Part: the base of a small camera mast on top of a robot. Datum is the middle of the robot's top plate; y points backward.

- Below: the top plate, with M5 threads at x = ±22, y = ±38 and a 60 mm cable opening at the datum. Two 4.5 mm camera cables hang down through it and must pass freely.
- Left and right: two upright side plates, 6.35 mm thick, with their inner faces at x = ±51. Their lower edges run from y = -76 to 78. Each has 5.5 mm holes at y = -62, 0 and 62, 6.35 mm above the top plate.
- Load: about 3 kg of cameras and their drive, 250 mm up and 130 mm behind the datum, turning at up to 120 degrees a second.

It must come apart with hand keys. Indoor use, ten a year.

This piece ties two side plates to the top plate, so it is a thick flat plate with threads in its edges. I cut it by laser from 12.7 mm 6061-T6, then drill and tap it in a jig. It fills the space between the sides: 102 mm wide and 154 mm long.

The thickness follows from the edge threads. M5 in the middle of 12.7 mm leaves almost 4 mm of metal on each side. The threads are 11.5 mm deep, and the middle pair's drilled holes still end about 6 mm short of the cable opening.

The load is light. 3 kg hanging 52 mm behind the rear edge makes 1.5 N m, which the front screws hold with 13 N between them. Four 5.5 mm holes take M5 screws into the top plate. The 60 mm opening sits in the plate's own middle, 1 mm off the one below, which the cables don't notice.

The model, in FreeCAD:

```python
"""Mast foot."""

import math
import FreeCAD as App
import Part
from FreeCAD import Vector

PITCH = {1.6: 0.35, 2: 0.4, 2.5: 0.45, 3: 0.5, 4: 0.7, 5: 0.8, 6: 1, 12: 1.75}
CLEAR = {1.6: 1.8, 2: 2.4, 2.5: 2.9, 3: 3.4, 4: 4.5, 5: 5.5, 6: 6.6, 12: 13.5}
WELL_D = 60
MAST_HALF = 51
MAST_FOOT_T = 12.7
MAST_FOOT_Y = (-76, 78)
MAST_FOOT_SCREWS = [(x, y) for x in (-22, 22) for y in (-38, 38)]
MAST_LOW_SCREWS = (-62, 0, 62)


def drill(d, a, b, places=((0, 0),)):
    return [Part.makeCylinder(d / 2, b - a, Vector(x, y, a)) for x, y in places]


def tap(m, face, end, places):
    """A blind thread from face to end, over its tapping drill's hole."""
    way, core = math.copysign(1, end - face), round(m - PITCH[m], 2)
    floor = end + way * 3 * PITCH[m]
    profile = [(0, face), (m, face), (m, end), (core, end), (core, floor), (0, floor + way * 0.18 * core)]
    points = [Vector(h, d / 2, 0) for d, h in profile]
    hole = Part.Face(Part.makePolygon(points + points[:1])).revolve(Vector(0, 0, 0), Vector(1, 0, 0), 360)
    return [hole.translated(Vector(0, y, z)) for y, z in places]


def mast_plate(ends, t, screws, well, d, places):
    piece = Part.makeBox(2 * MAST_HALF, ends[1] - ends[0], t, Vector(-MAST_HALF, ends[0], 0))
    holes = drill(well, 0, t, [(0, sum(ends) / 2)])
    holes += drill(d, 0, t, places)
    for s in (-1, 1):
        holes += tap(5, s * MAST_HALF, s * (MAST_HALF - 11.5), [(y, t / 2) for y in screws])
    return piece.cut(holes)


def make_mast_foot():
    return mast_plate(MAST_FOOT_Y, MAST_FOOT_T, MAST_LOW_SCREWS, WELL_D, CLEAR[5], MAST_FOOT_SCREWS)


result = make_mast_foot()
Part.show(result)
```
